- A raised guard on each side of a soldering head, over a fan and a second air opening below it.
- Datum: the fan's axis, y = z = 0, on the outer face of the head's 1.2 mm side sheet.
- Fan: 60 mm frame, 56 mm bore, 24 mm hub. The lower opening is 50 mm wide and 46 mm high, centred at z = -69.
- M3 x 6 screws come from inside the head at y = ±31, z = -37 and -101.
- The fan's own four M3 screws sit at y = ±25, z = ±25. Their button heads, 5.7 mm wide, stand 1.65 mm out of the sheet, and the guard must clear them.
- The flat of the side sheet begins 40.7 mm in front of the axis; the head's lower edge is at z = -109.
- Fingers must stay out: no gap wider than 4 mm. Air must pass freely, with a common space behind the face.
- The head is warm, and operators brush against it.
- 400 a year, one piece for both sides.

At 400 a year a die-casting mould isn't worth buying, so the guard is milled from 6061-T6 plate: 80 x 146 mm and 14 mm deep. It is small enough to tumble, and its outer edge is rounded to 3 mm for passing hands. Powder coat finishes it.

From behind it is hollowed to a face of 2.5 mm, which gives the air its common space. Thick pads remain at the four screws, where blind M3 threads leave the outside unbroken.

Over the fan lie five rings of arc slots, 3 mm wide. They open about 1640 mm², against 2010 mm² between the fan's hub and bore. Four thin bridges in each ring hold the face together. Five rows of slanted slots, 2.4 mm wide, cover the lower opening.

The piece is symmetrical about its upright middle line, so it fits the other side when turned round.

The part in build123d (millimetres):

```python
"""Head grille."""

import math
from functools import cache
from itertools import product as grid
from typing import NamedTuple
from build123d import *

X, Y, Z = Vector(1, 0, 0), Vector(0, 1, 0), Vector(0, 0, 1)
AXES = {"X": X, "Y": Y, "Z": Z}
ADD, CUT = Mode.ADD, Mode.SUBTRACT
BOTH = (-1, 1)
HEAD_Z = (672, 946)
HEAD_HALF = 65
HEAD_T = 1.2
HEAD_INNER = HEAD_HALF - HEAD_T
GRILLE_Y, GRILLE_TOP, GRILLE_T, GRILLE_EYE = (306, 386), 818, 14, (346, 781)
PITCH = {2.5: 0.45, 3: 0.5, 4: 0.7, 5: 0.8, 6: 1, 8: 1.25, 16: 2}


class Screws(NamedTuple):
    """A set of like screws: where their heads bear, the way the heads look, and how deep they are sunk."""
    kind: str
    d: float
    length: float
    way: Vector
    at: list
    sink: float = 0

    @property
    def name(self):
        if self.kind == "ISO2338":
            return f"Dowel {self.d}x{self.length}"
        return f"{dict(ISO4762='Cap', ISO7380='Button', ISO10642='Countersunk', ISO4026='Set')[self.kind]} screw M{self.d}x{self.length}"


def screws(kind):
    return lambda d, length, way, at, sink=0: Screws(kind, d, length, way, [Vector(p) for p in at], sink)


cap, button, sunk, grub, dowel = map(screws, ("ISO4762", "ISO7380", "ISO10642", "ISO4026", "ISO2338"))


def point(axis, u, v, w):
    """u and v lie across the axis, w along it."""
    return Vector({"X": (w, u, v), "Y": (u, w, v), "Z": (u, v, w)}[axis])


def on(axis, w, spots):
    return [point(axis, u, v, w) for u, v in spots]


def sides(make):
    """The left and the right one of a pair."""
    return {s: make(s) for s in BOTH}


S_GRILLE = sides(lambda s: button(3, 6, -X * s, on("X", s * HEAD_INNER, [(y, z) for y in (GRILLE_Y[0] + 9, GRILLE_Y[1] - 9) for z in (HEAD_Z[0] + 8, 744)])))


def outline(axis, w, corners):
    """A face across the axis at w, through corners (u, v) or (u, v, radius)."""
    spots, runs = [point(axis, *c[:2], w) for c in corners], []
    for k, (here, corner) in enumerate(zip(spots, corners)):
        r = corner[2] if len(corner) > 2 else 0
        back, ahead = (spots[k - 1] - here).normalized(), (spots[(k + 1) % len(spots)] - here).normalized()
        half = math.radians(back.get_angle(ahead)) / 2
        middle = here + (back + ahead).normalized() * (r / math.sin(half) - r) if r else None
        runs.append((here + back * (r / math.tan(half)), middle, here + ahead * (r / math.tan(half))))
    edges = []
    for (start, middle, end), following in zip(runs, runs[1:] + runs[:1]):
        if middle is not None:
            edges.append(Edge.make_three_point_arc(start, middle, end))
        if (following[0] - end).length > 1e-5:
            edges.append(Edge.make_line(end, following[0]))
    return Face(Wire(edges))


def rect(u0, u1, v0, v1, r=0):
    return [(u0, v0, r), (u1, v0, r), (u1, v1, r), (u0, v1, r)]


def slot(a, b, width):
    """A round-ended slot between two centres."""
    along = (Vector(b) - Vector(a)).normalized() * (width / 2)
    across = Vector(-along.Y, along.X)
    return [(p.X, p.Y, width / 2) for p in (Vector(a) - along - across, Vector(b) + along - across, Vector(b) + along + across, Vector(a) - along + across)]


def symmetric(half, u=0):
    """An outline from its right half, mirrored about u."""
    return [(u + c[0], *c[1:]) for c in half] + [(u - c[0], *c[1:]) for c in reversed(half)]


def prisms(axis, outlines, a, b, mode=ADD):
    extrude([outline(axis, a, corners) for corners in outlines], amount=abs(b - a), dir=AXES[axis] * math.copysign(1, b - a), mode=mode)


def prism(axis, corners, a, b, mode=ADD):
    prisms(axis, [corners], a, b, mode)


def flat(sets):
    """Screw sets from any nesting of lists and pairs."""
    for s in sets:
        yield from [s] if isinstance(s, Screws) else flat(s.values() if isinstance(s, dict) else s)


def tap_holes(piece, *sets):
    """Threads at their major diameter: blind with a deeper core hole, or through where no floor would be left."""
    tools = []
    for s in flat(sets):
        thread = s.length + (2 if s.d > 5 else 1)
        core = thread + 2.5 * PITCH[s.d]
        for p in s.at:
            mouth = p + s.way * (8 if s.kind == "ISO4026" else 0)
            blind = s.kind != "ISO4026" and piece.part.is_inside(p - s.way * (core + s.d / 2))
            tools.append(Solid.make_cylinder(s.d / 2, (mouth - p).length + (thread if blind or s.kind == "ISO4026" else core + s.d / 2), Plane(mouth, z_dir=-s.way)))
            if blind:
                tools.append(Solid.make_cylinder((s.d - PITCH[s.d]) / 2, core, Plane(p, z_dir=-s.way)))
    add(tools, mode=CUT)


def chevrons(y, z, rows, width):
    return [slot((y + s * 2.5, z - 9.5 * k), (y + s * 28, z - 9.5 * k - 15), width) for k, s in grid(range(rows), BOTH)]


@cache
def make_head_grille():
    """The right one; the left one is the same, turned round. Drawn where it stands in the machine: the fan's axis meets the side sheet's outer face at x = 65, y = 346, z = 781."""
    (front, rear), (eye_y, eye_z), low, face = GRILLE_Y, GRILLE_EYE, HEAD_Z[0], HEAD_HALF + GRILLE_T
    room = [(25, low + 3, 4), (25, low + 14, 4), (36, low + 14, 4), (36, 738, 4), (25, 738, 4), (25, 750, 4), (36, 750, 4), (36, GRILLE_TOP - 3, 5)]
    with BuildSketch(Plane.YZ.offset(face)) as rings:
        for r, quarter in grid((7, 13, 19, 25, 31), range(4)):
            bridge = math.degrees(math.asin(2.4 / r))
            SlotArc(Edge.make_circle(r, Plane((eye_y, eye_z)), 90 * quarter + bridge, 90 * (quarter + 1) - bridge), 3)
    with BuildPart() as grille:
        prism("X", rect(front, rear, low, GRILLE_TOP, 6), HEAD_HALF, face)
        fillet(grille.faces().sort_by(Axis.X)[-1].edges(), 3)
        prism("X", symmetric(room, eye_y), HEAD_HALF, face - 2.5, CUT)
        extrude(rings.sketch, amount=-3, mode=CUT)
        prisms("X", chevrons(eye_y, 741, 5, 2.4), face - 2.5, face, CUT)
        tap_holes(grille, S_GRILLE[1])
    return grille.part


result = make_head_grille()
```
